At the elbow, the forearm hangs on the output of an actuator. This part supports it on the far side. Datum: the elbow axis, and the plane 1 mm past the actuator's rear end.

From that plane outward, a 20 x 27 x 4 mm ball bearing sits on the actuator's journal. The forearm's bracket ends at the same plane with a face 24 wide, from 37 to 58 mm below the axis, which may be tapped down to 46; below that only 5 mm of metal covers the next actuator. A 2.5 mm cable comes down outside your part and has to get through to the inside between 19 and 36 below the axis. The actuator's plug stands 7 mm out past the plane, 17.5 wide and from 18.2 above the axis with the arm straight. It stays with the upper arm as your part swings, so keep clear of it.

With 1.5 kg in the hand, the forearm can tilt the joint by 9.3 N m. Over 47.5 mm between bearings that is 200 N, and quick moves may double it. The elbow swings 90 degrees under a close cover, so stay thin. 80 a year, for left and right arms alike.

To stay thin under the cover, this is a flat link 6 mm thick, in 7075, milled in two set-ups. It is symmetric, so it fits either arm.

The eye is 32 mm across, which passes the plug with 2.2 mm to spare. The bearing sits in a 4 mm deep seat and stops on a lip round a 25 mm hole. That leaves 2.5 mm of wall beside the bearing, enough for a few hundred newtons.

Below it the link is as wide as the bracket, 24 mm, and ends 46 below the axis. Two M3 screws, 14 apart, hold it with their heads sunk.

The cable passes through a slot 8 wide and 17 long. The forearm's weight pulls or pushes along the link, so 400 N makes only 400 / 96 = 4 MPa in the strips beside the slot. Even 400 N sideways at the axis, 36 mm above the slot's lower end, would bend what is left with 14,400 / 555 = 26 MPa. The strips beside the slot also bend between its ends, which adds about as much. The alloy yields near 500.

The weak place is the screws, 41.5 below the axis. They hold by friction, with about 500 N each if they are of class 12.9 and fully tightened. Lengthwise each takes 200 N. 400 N sideways would put 16,600 / 14 = 1,190 N on each, and the link would slip. But only a twist of the forearm loads it sideways: the bent hand with its 1.5 kg makes some 2 N m. That is 42 N, or 84 in quick moves, and 250 N on each screw. Even on top of the 200 N, that holds.

The model, in CadQuery:

```python
"""Elbow cheek. x runs along the elbow axis, and the forearm hangs toward -z. The brief's plane is at x = -31, and outward is -x."""

import math
import cadquery as cq

ELBOW_OUT = 26
SNUG = 0.02
LEAD = 0.4
CLEARANCE = {3: 3.4}
HEAD = {3: 5.5}
DRIVE_LENGTH = 56
BEARING = (20, 27, 4)  # idler bearing: bore, outside, width
ARM_PLATE = 6
ELBOW_ARM_W = 24
ELBOW_CUP = 37
ELBOW_FLOOR = 9

ELBOW_CHEEK_X = ELBOW_OUT - DRIVE_LENGTH - 1
OUTER_X = ELBOW_CHEEK_X - ARM_PLATE
DISC = 32
ARM_LENGTH = ELBOW_CUP + ELBOW_FLOOR
NECK_Z = -math.sqrt((DISC / 2) ** 2 - (ELBOW_ARM_W / 2) ** 2)  # where the arm's sides meet the disc

arm = (
    cq.Workplane("YZ", origin=(OUTER_X, 0, -ARM_LENGTH / 2))
    .rect(ELBOW_ARM_W, ARM_LENGTH)
    .extrude(ARM_PLATE)
    .edges("|X and <Z")
    .fillet(3)
)

# the radius of a cutter in every inside corner
cheek = (
    cq.Workplane("YZ", origin=(OUTER_X, 0, 0))
    .circle(DISC / 2)
    .extrude(ARM_PLATE)
    .union(arm)
    .edges(cq.selectors.BoxSelector(
        (OUTER_X, -ELBOW_ARM_W / 2 - 1, NECK_Z - 1),
        (ELBOW_CHEEK_X, ELBOW_ARM_W / 2 + 1, NECK_Z + 1),
    ))
    .edges("|X")
    .fillet(8)
)

# idler bearing seat, with a lead-in at its mouth
cheek = (
    cheek.copyWorkplane(cq.Workplane("YZ", origin=(ELBOW_CHEEK_X, 0, 0)))
    .cboreHole(BEARING[1] - 2, BEARING[1] + SNUG, BEARING[2])
    .faces(">X")
    .edges(cq.selectors.NearestToPointSelector((ELBOW_CHEEK_X, 0, 0)))
    .chamfer(LEAD)
)

# clearance holes, with their counterbores
bolt_z = -ELBOW_CUP - ELBOW_FLOOR / 2
cheek = (
    cheek.copyWorkplane(cq.Workplane("ZY", origin=(OUTER_X, 0, 0)))
    .pushPoints([(bolt_z, -7), (bolt_z, 7)])
    .cboreHole(CLEARANCE[3], HEAD[3] + 0.6, ARM_PLATE - 2.8)
)

# cable way
way_bottom, way_top = 1 - ELBOW_CUP, -19
cable_way = (
    cq.Workplane("YZ", origin=(OUTER_X, 0, (way_bottom + way_top) / 2))
    .rect(8, way_top - way_bottom)
    .extrude(ARM_PLATE)
    .edges("|X")
    .fillet(3.5)
)

result = cheek.cut(cable_way)
```
